- Closes the top of a flooded plastic box in which a spring presses on an oil bellows.
- Datum: centre of the box's rim. The box is 86 × 70 mm outside with 3 mm corners, and its round room is 50 mm across.
- The rim has four M4 threads, 12 mm deep, at x = ±35, y = ±27.
- The spring is 32 mm across. Its lower end rests 43 mm below the rim, and it must be held at a length of 46 mm, where it pushes with 28 N.
- On the centre line a bleed valve must be reachable from above with a 4 mm rod while the box is shut.
- Sea water on both sides, to 610 bar.
- Three per year.

With the sea on both sides, only the spring's 28 N loads this lid, so a plain acetal plate will do. It is milled to the box's outline and is 10 mm thick.

The spring needs 46 mm and has 43 mm below the rim. A flat seat 3 mm deep in the underside supplies the rest. At 33 mm across it also centres the spring, and 7 mm of plate stays above it.

A 5 mm hole through the middle passes the rod to the valve inside the spring's coils, so the bellows can be bled without letting the spring go. Sea water also enters there.

Four 4.5 mm holes match the rim's threads. They are countersunk to 9 mm, which keeps the screw heads flush and leaves 7.75 mm of plastic under each cone.

The model, in FreeCAD:

```python
"""Compensator lid."""

import FreeCAD as App
import Part
from FreeCAD import Vector

UP = Vector(0, 0, 1)
CLEARANCE = {3: 3.4, 4: 4.5, 5: 5.5, 6: 6.6, 8: 9}

COMPENSATOR_W = 86
COMPENSATOR_T = 70
COMPENSATOR_LID_T = 10
OIL_SPRING_D = 32
COMPENSATOR_SCREWS = [(x, y) for x in (-35, 35) for y in (-27, 27)]


def through(x, y, d):
    return Part.makeCylinder(d / 2, COMPENSATOR_LID_T, Vector(x, y, 0), UP)


def sink(x, y, d):
    r = d / 2
    return Part.makeCone(0, r, r, Vector(x, y, COMPENSATOR_LID_T - r), UP)


piece = Part.makeBox(COMPENSATOR_W, COMPENSATOR_T, COMPENSATOR_LID_T,
                     Vector(-COMPENSATOR_W / 2, -COMPENSATOR_T / 2, 0))
corners = [e for e in piece.Edges if e.BoundBox.ZLength > COMPENSATOR_LID_T / 2]
piece = piece.makeFillet(3, corners)

OIL_SPRING_SEAT = Part.makeCylinder((OIL_SPRING_D + 1) / 2, 3)
VALVE_ROD_HOLE = through(0, 0, 5)

for x, y in COMPENSATOR_SCREWS:
    piece = piece.cut(through(x, y, CLEARANCE[4]))
    piece = piece.cut(sink(x, y, 9))
piece = piece.cut(OIL_SPRING_SEAT)
piece = piece.cut(VALVE_ROD_HOLE)

result = piece.removeSplitter()
Part.show(result)
```
